Plastic covers of 3 mm ABS enclose a robot's base. This block ties a cover's flat, upright inner wall to a horizontal steel plate 8 mm thick.
- The screw axis is vertical and 23 mm from the wall.
- In eight places an M5 × 30 screw comes up through the block into a thread in the plate above.
- In four places the block stands on the plate, and an M5 × 16 screw comes up through the plate into it. A brass insert, 6 mm outside and 8 long, is available for the thread. The cover's lower edge lies 4 to 6 mm above the plate there.
- One part must serve both uses, on left and right covers.
- No fixing may show outside. A knock can pull on one block with 200 N.
- 1,200 are needed a year.

No fixing may show, so the block is cemented to the wall. That decides the material: ABS, because solvent cement then welds it to the cover. I mill it from ABS stock, which needs no mould.

One plain hole runs right through, to pass an M5 screw or take the heat-set insert, so that a single part serves all twelve places. A 6 mm hole would pass the screw but leave the 6 mm insert no plastic to grip: the four blocks on the plate would not hold their cover. So the hole is 5.5 mm. That still passes an M5 screw, and the insert melts its way into 0.5 mm on the diameter. The height of 25 mm leaves the 30 mm screw 5 mm of thread in the steel.

In plan the block is 40 mm long at the wall and tapers to 24 at its inner end. The wide end gives a bond of 40 × 25 = 1,000 mm², so a pull of 200 N is 0.2 MPa on average. Where the block stands on the plate, the cover's edge leaves at least 40 × 19 = 760 mm² of it, or 0.26 MPa. It is symmetrical, and fits left and right covers alike.

The model, in CadQuery:

```python
"""Cover block. Cemented into a base cover, whose wall lies at +y."""

import cadquery as cq

WALL = 3
BASE_W = 580
BLOCK = (40, 36, 25)
BLOCK_Y = BASE_W / 2 - WALL - 23

length, width, height = BLOCK
wall = BASE_W / 2 - WALL - BLOCK_Y

result = (
    cq.Workplane("XY")
    .polyline([(-length / 2, wall), (-12, wall - width), (12, wall - width), (length / 2, wall)])
    .close()
    .extrude(height)
    .edges("|Z")
    .edges("<Y")
    .fillet(6)
    .faces(">Z")
    .workplane(origin=(0, 0, height))
    .hole(5.5)  # passes an M5 screw, or takes an M5 heat-set insert, 6 outside
)
```
